- Job: ties together the tops of six arm clamps in a drone's centre frame.
- Datum: frame centre; arms every 60° from +X.
- Each clamp has M4 threads 105 and 137 mm out, 16 mm each side of the arm's line, and one on the line at 121 mm for a locating screw.
- Each clamp's two pinch screws (7 mm heads) lie under the plate, 110 and 132 mm out and 27.5 mm to the left. They are tightened with the plate on.
- Six posts with M3 threads stand 92 mm out, midway between arms.
- An electronics deck, 112 x 130 mm with 24 mm corner chamfers, lifts out through the middle.
- A twelve-sided cover surrounds it, 324 mm across its inside flats, which face the arms.
- Load: at peak thrust each clamp pushes inward with 3.4 kN.
- Damp air; 200 a year.

The load lies in the plate's own plane, so a flat sheet does the job: 6061-T6, 2.5 mm, laser-cut and anodised black. With pushes every 60°, the force round the ring equals one push, 3.4 kN. The smallest net section lies midway between arms: 72 mm, less a 24 mm opening and a 3.4 mm hole, leaves 44.6 x 2.5 = 111 mm², or about 30 MPa. In-plane bending adds to that, but there is ample room for it.

The outline is a twelve-sided figure 300 mm across flats, which leaves 12 mm to the cover. The hexagonal hatch, 156 mm across flats, passes the deck with its corners toward the arms. Twelve 8 mm holes let a key and the 7 mm screw heads through, so an arm can be released with the plate in place. The six 24 mm openings take out about 18 g. Every cut is square to the sheet, so one cutting job makes the whole piece.

The part in build123d (millimetres):

```python
"""Upper plate."""

import math
from build123d import *

ARMS = 6
CLEAR = {3: 3.4, 4: 4.5, 5: 5.5}
PLATE_R = 150
PLATE_T = 2.5
HATCH_R = 78
CLAMP_R = 98
CLAMP_L = 46
CLAMP_HOLES = [(x, y) for x in (7, 39) for y in (-16, 16)]
CLAMP_PINCH = [(12, 27.5), (34, 27.5)]
PINCH_ACCESS_D = 8
CLAMP_KEY_X = CLAMP_L / 2
POST_R = 92
PLATE_VENT_R, PLATE_VENT_D = 122, 24


def sin(degrees):
    return math.sin(math.radians(degrees))


def cos(degrees):
    return math.cos(math.radians(degrees))


def polar(r, angle, across=0):
    """A point r out along that angle, and so far to its left."""
    return r * cos(angle) - across * sin(angle), r * sin(angle) + across * cos(angle)


ARM_ANGLES = [k * 360 / ARMS for k in range(ARMS)]
BETWEEN = [a + 180 / ARMS for a in ARM_ANGLES]
CLAMP_SCREWS = [polar(CLAMP_R + x, a, y) for a in ARM_ANGLES for x, y in CLAMP_HOLES]
PINCH_SCREWS = [polar(CLAMP_R + x, a, y) for a in ARM_ANGLES for x, y in CLAMP_PINCH]
KEY_SCREWS = [polar(CLAMP_R + CLAMP_KEY_X, a) for a in ARM_ANGLES]
POSTS = [polar(POST_R, a) for a in BETWEEN]

with BuildPart() as plate:
    with BuildSketch() as sketch:
        RegularPolygon(PLATE_R, 12, major_radius=False, rotation=15)
        RegularPolygon(HATCH_R, ARMS, major_radius=False, mode=Mode.SUBTRACT)
        fillet(sketch.vertices(), 8)
        for points, d in ((CLAMP_SCREWS + KEY_SCREWS, CLEAR[4]), (POSTS, CLEAR[3]), (PINCH_SCREWS, PINCH_ACCESS_D), ([polar(PLATE_VENT_R, a) for a in BETWEEN], PLATE_VENT_D)):
            with Locations(*points):
                Circle(d / 2, mode=Mode.SUBTRACT)
    extrude(amount=PLATE_T)

result = plate.part
```
